A coin bank's right side wall joins front, back and base, guides two shafts, and carries a limit switch and the coin tray at rest. Sizes run from the middle of its lower edge, rearward and up: the base, 2.5 thick, has slots for 10.5 mm tabs at ±11 and a screw between them at 0; panels 2.5 thick stand at ±27.5, slotted for tabs 10.5, 22.5 and 10.5 wide at heights 15.75, 43.25 and 70.75 in front and 11.25, 42.75 and 74.25 behind, with screws at 26.5 and 60, and 21 and 64.5; the screws of base and panels are 2.3 mm tapping screws that reach 4.5 into the wall's edges; a 4 mm rod turns at (15.5, 65), a 6 mm crank shaft at (-14.25, 60), the switch's M2 screws sit at (-15.5 ± 4.75, 31.8) and need height adjustment, and a lead is anchored by another 2.3 mm tapping screw at (-20, 20.3). The tray's underside starts at (-36, 42.9), falls forward at 22° and can press with 28 N; the head shuts on the top at 86.5; 20,000 a year.

The tray load decides the outline. The tray lies ahead of the front panel, so I let the wall's middle tab run on through its slot as a nose, 12.4 mm past the panel's outer face, with the outer 4.6 mm of its top cut to the tray's 22° and the rest level. It is 9.1 high where it leaves the panel. With 28 N at the tip that is 28 × 12.4 / 34.6 mm³ = 10 MPa, which 2.5 mm plywood carries on edge, and no separate bracket is needed.

Laser cutting gives this shape and all the holes in one pass. The rod runs in a plain 4.3 hole and the crank shaft in 6.4; both turn slowly under light load, so the wood serves as bearing. The switch screws pass upright slots 2.4 wide that allow 1.2 mm up or down, enough to set the switch to the crank. Slits 1.8 wide and 5 deep between the tabs take the screws of the panels and the base, and a 1.8 pilot takes the anchor screw.

The part in CadQuery (millimetres):

```python
"""Right wall."""

import math

import cadquery as cq

CLEAR_D, PILOT_D, SLIT_L = 2.4, 1.8, 5
T = 2.5
TAB = 10.5
LEAD_IN = 0.4
DEPTH = 60
SEAM = 86.5
SIDE_W = DEPTH - 2 * T
END_TABS = [(-11, TAB), (11, TAB)]  # middle and length
FRONT_TABS, FRONT_SCREWS = [(15.75, TAB), (43.25, 22.5), (70.75, TAB)], (26.5, 60)
BACK_TABS, BACK_SCREWS = [(11.25, TAB), (42.75, 22.5), (74.25, TAB)], (21, 64.5)
MOTOR_W = 22.5
CRADLE_FLOOR = 2
MOTOR_Y, MOTOR_Z = -SIDE_W / 2 + CRADLE_FLOOR + MOTOR_W / 2, 60
SHAFT_HOLE = 6.4
PIVOT_Y, PIVOT_Z, DROOP = 15.5, 65, 22
REST, REST_TIP, REST_FOOT = (-58, -63), 3, 33  # a nose on each side wall takes the weight of a hand on the tray
ROD_D = 4
RUN_PLAY = 0.3
SWITCH_PITCH = 9.5
SWITCH_Y, SWITCH_Z = -15.5, 31.8  # between its holes
SWITCH_SET = 2.4  # slots in the wall set its height to the crank
POST = (-20, 20.3)  # the screw that anchors the red lead


def tabs(places):
    """Tabs with lead-in corners, standing on the x axis."""
    row = cq.Workplane("XY")
    for middle, length in places:
        low, high = middle - length / 2, middle + length / 2
        row = row.polyline(
            [
                (low, 0),
                (high, 0),
                (high, T - LEAD_IN),
                (high - LEAD_IN, T),
                (low + LEAD_IN, T),
                (low, T - LEAD_IN),
            ]
        ).close()
    return row.extrude(T)


def slits(places):
    """Slits that the screws bite into, hanging from the x axis."""
    return cq.Workplane("XY").pushPoints([(x, -SLIT_L / 2) for x in places]).rect(PILOT_D, SLIT_L).extrude(T)


def upright(row, x, side=-1):
    """A row stood up along y at x, facing that side."""
    stood = row.rotate((0, 0, 0), (0, 0, 1), 90)
    return (stood if side < 0 else stood.mirror("YZ")).translate((x, 0, 0))


def droop(along, across):
    """A point on the drooping tray, measured from its pivot."""
    a = math.radians(DROOP)
    return (
        PIVOT_Y + along * math.cos(a) - across * math.sin(a),
        PIVOT_Z + along * math.sin(a) + across * math.cos(a),
    )


def wall_blank():
    """The wall with its tabs, slits, nose and rod hole; x runs to the rear."""
    root, tip = [droop(along, -T / 2) for along in REST]
    wall = (
        cq.Workplane("XY")
        .box(SIDE_W, SEAM, T, centered=(True, False, False))
        .union(tabs(END_TABS).rotate((0, 0, 0), (0, 0, 1), 180))
        .cut(slits([0]).rotate((0, 0, 0), (0, 0, 1), 180))
    )
    for side, places, screws in ((-1, FRONT_TABS, FRONT_SCREWS), (1, BACK_TABS, BACK_SCREWS)):
        wall = wall.union(upright(tabs(places), side * SIDE_W / 2, side))
        wall = wall.cut(upright(slits(screws), side * SIDE_W / 2, side))
    # the middle tab runs on through the front as the tray's rest
    nose = (
        cq.Workplane("XY")
        .polyline([(-DEPTH / 2, root[1]), root, tip, (tip[0], tip[1] - REST_TIP), (-DEPTH / 2, REST_FOOT)])
        .close()
        .extrude(T)
    )
    rod_hole = cq.Workplane("XY").center(PIVOT_Y, PIVOT_Z).circle((ROD_D + RUN_PLAY) / 2).extrude(T)
    return wall.union(nose).cut(rod_hole)


shaft_hole = cq.Workplane("XY").center(MOTOR_Y, MOTOR_Z).circle(SHAFT_HOLE / 2).extrude(T)
post_hole = cq.Workplane("XY").center(*POST).circle(PILOT_D / 2).extrude(T)
switch_slots = (
    cq.Workplane("XY")
    .pushPoints([(SWITCH_Y - SWITCH_PITCH / 2, SWITCH_Z), (SWITCH_Y + SWITCH_PITCH / 2, SWITCH_Z)])
    .slot2D(SWITCH_SET + CLEAR_D, CLEAR_D, 90)
    .extrude(T)
)

result = wall_blank().cut(shaft_hole).cut(post_hole).cut(switch_slots)
```
